An overhead shuttle track turns 90° on a 260 mm centre-line radius, and this is the upright on the outside of that bend. It stands on an 8 mm floor plate and carries a tie plate across its top. From its foot, guide rollers bear on the inner face, at 357 mm radius, between 71 and 86 mm up, and the trolley's highest point passes at 117 mm. A wheel presses 1.9 kN on the floor plate, 37 mm inside that face. Each end runs straight for 40 mm to meet the next rail, where a saddle's M8 bolt enters 20 mm from the end and 67 mm up. Fitters handle its edges. We build 200 a year.

The wheel's load bends the floor plate, and that moment, 1.9 kN x 37 mm = 70 N m, turns the corner into the wall. So the wall is 8 mm thick, like the floor. 5052-H32 rolls cold to this radius and welds well, though it softens beside the weld; a finished curve should be load-tested.

It starts as a flat laser-cut strip about 647 mm long: a 567 mm arc at mid-thickness and two 40 mm leads. Height is 122 mm, which leaves 5 mm between trolley and tie plate. The long edges are brushed to a 0.3 mm break before rolling.

The two M8 end holes are drilled after welding, when heat has finished moving the metal. Four spare 7 mm holes lie at the same height.

CAD program (CadQuery, mm):

```python
"""Outer curve wall."""

import math
import cadquery as cq

EDGE_BREAK = 0.3  # on the open cut edges of sheet too large to tumble
RAIL_W = 210
RAIL_T = 8  # wall and flange
RAIL_HOLE_Z = 75
CURVE_R, CURVE_WALL_H = 260, 122
CURVE_LEAD = 40
CURVE_HOLES = (7, 14, 76, 83)
CURVE_HOLE_D = 7
SPLICE_HOLES = (-20, 30, 100)  # from the joint: in the curve, then in the rail


def curve_band(r0, r1, lead=CURVE_LEAD):
    """A quarter ring about the origin, with a straight lead at each end."""
    mid = math.sqrt(0.5)
    return (
        cq.Workplane("XY")
        .moveTo(r0, -lead)
        .lineTo(r1, -lead)
        .lineTo(r1, 0)
        .threePointArc((r1 * mid, r1 * mid), (0, r1))
        .lineTo(-lead, r1)
        .lineTo(-lead, r0)
        .lineTo(0, r0)
        .threePointArc((r0 * mid, r0 * mid), (r0, 0))
        .close()
    )


r0, r1 = CURVE_R + RAIL_W / 2 - RAIL_T, CURVE_R + RAIL_W / 2
wall = curve_band(r0, r1).extrude(CURVE_WALL_H)

# both rims of the sheet's outline; the short edges across its thickness stay square
wall = (
    wall.faces("<Z or >Z")
    .edges("not (<X or <Y)")
    .add(wall.edges("|Z and (<X or <Y)"))
    .chamfer(EDGE_BREAK)
)

hole_z = RAIL_HOLE_Z - RAIL_T
for angle in CURVE_HOLES:
    wall = wall.cut(
        cq.Workplane("YZ", origin=(r1, 0, hole_z))
        .circle(CURVE_HOLE_D / 2)
        .extrude(-(RAIL_T + 1))
        .rotate((0, 0, 0), (0, 0, 1), angle)
    )

hole = -CURVE_LEAD - SPLICE_HOLES[0]
wall = wall.cut(cq.Workplane("YZ", origin=(r1, hole, hole_z)).circle(8 / 2).extrude(-RAIL_T))
wall = wall.cut(cq.Workplane("XZ", origin=(hole, r1, hole_z)).circle(8 / 2).extrude(RAIL_T))

result = wall
```
